A drone's arm folds sideways at a hinge. This hand-worked latch holds it straight in flight. Datum: x outboard from the joint's meeting faces, z up from the tube's axis.
- It turns on a 5 mm pin at x 30, z 30, between cheeks 10.4 apart.
- It catches a 5 mm pin at x −7, z 32, between cheeks 16 apart on the fixed half.
- The hinge's axis runs along z, 37 to one side. The latch swings in with the arm and must close by itself.
- In flight the joint pulls on the catch with 710 N along x. There must be no play, also after wear.
- A 7 mm spring stands at x 46 from z 22.5, 13 long when latched, and pushes up.
- The outer half is a 48 mm sleeve that ends at x 62. Opening must stop by itself.
- Opened by a thumb, gloved, in rain.
- 720 a year.

A rocker does both jobs: a hook on the inboard end, a thumb tail on the outboard one. The spring under the tail keeps the hook down.

The hook's face leans 7°, about 4° off the path on which it swings. It therefore wedges the joint shut, can't be pulled open, and sinks a little deeper as it wears. The nose has a ramp that climbs over the catch as the arm closes. Beyond x −12 it is cut to 7 mm on the side away from the hinge, to swing in past the cheek.

The weakest place is the bridge over the catch, 5.2 high and 10 wide. With 710 N acting 7.6 below its middle it sees about 134 MPa. That suits 7075, which also resists wear at the wedge.

The tail reaches x 86, beyond the sleeve, and meets the sleeve's end after 13°. Three grooves give the thumb grip. All of this is one outline milled from flat bar; only the nose step and the spring's seat are extra cuts.

The part in CadQuery (millimetres):

```python
"""Latch lever."""

import math
import cadquery as cq

CATCH_AT = (-7, 32)
LEVER_AT = (30, 30)
LEVER_W = 10
LATCH_PIN = 5
HOOK_SLOPE = 7  # the hook is a wedge, 4 degrees off its own path: it draws the faces together, locks itself, and sinks further as it wears
HOOK_LOW, HOOK_ROOF = CATCH_AT[1] - 3, CATCH_AT[1] + LATCH_PIN / 2 + 2.8
LEVER_TAIL = 31.5  # opened, the tail stops on the sleeve's end
LEVER = [(-11.3, HOOK_LOW, 1), (-19.5, 39, 1.5), (-17, 42.5, 2), (2, 42.5, 20), (26, 38.5, 20), (58, 38.5, 20), (86, 36.5, 1.2), (86, 33.5, 1.2),
         (65, LEVER_TAIL, 20), (41, LEVER_TAIL, 3), (35, 25, 4), (18, 25, 10), (-3, 26, 1), (-3, HOOK_ROOF, 2.6)]
NOSE_STEP_X, NOSE_STEP = -12, 3  # on the side away from the hinge the nose is thinner, and swings in 1.2 clear of the fixed half's cheek
LEVER_GRIP, LEVER_GRIP_R = [(64, 40.8), (70, 40.4), (76, 40)], 3.5  # thumb grooves
SPRING_X = 46
SPRING_SEAT = 7.5
SPRING_LOW, SPRING_HIGH = 22.5, 35.5


def cos(degrees):
    return math.cos(math.radians(degrees))


def tan(degrees):
    return math.tan(math.radians(degrees))


def outline(corners):
    """A face through (x, y) corners, listed clockwise; a third number rounds that corner."""
    points = [c[:2] for c in reversed(corners)]
    sketch = cq.Sketch().polygon([*points, points[0]])
    for x, y, *radius in corners:
        if radius:
            sketch = sketch.vertices(cq.selectors.NearestToPointSelector((x, y, 0))).fillet(radius[0]).reset()
    return sketch


LEVER_BORE = LATCH_PIN + 0.03


def hook_face(z):
    """The wedge, which touches the catch."""
    return CATCH_AT[0] - LATCH_PIN / 2 / cos(HOOK_SLOPE) + (z - CATCH_AT[1]) * tan(HOOK_SLOPE), z


def lever_flank():
    return (
        outline([*LEVER, (*hook_face(HOOK_ROOF), 2.6), hook_face(HOOK_LOW)])
        .push(LEVER_GRIP)
        .circle(LEVER_GRIP_R, mode="s")
        .reset()
        .push([LEVER_AT])
        .circle(LEVER_BORE / 2, mode="s")
        .reset()
    )


def make_latch_lever():
    """A rocker: its nose ramps over the fixed half's pin and wedges behind it; a thumb on the tail lifts it."""
    lever = cq.Workplane("XZ").placeSketch(lever_flank()).extrude(LEVER_W / 2, both=True)
    nose_step = (
        cq.Workplane("XY")
        .box(LEVER_W, LEVER_W, 4 * LEVER_W)
        .translate((NOSE_STEP_X - LEVER_W / 2, NOSE_STEP - LEVER_W, LEVER_AT[1]))
    )
    spring_seat = (
        cq.Workplane("XY", origin=(SPRING_X, 0, SPRING_LOW))
        .circle(SPRING_SEAT / 2)
        .extrude(SPRING_HIGH - SPRING_LOW)
    )
    return lever.cut(nose_step).cut(spring_seat)


result = make_latch_lever()
```
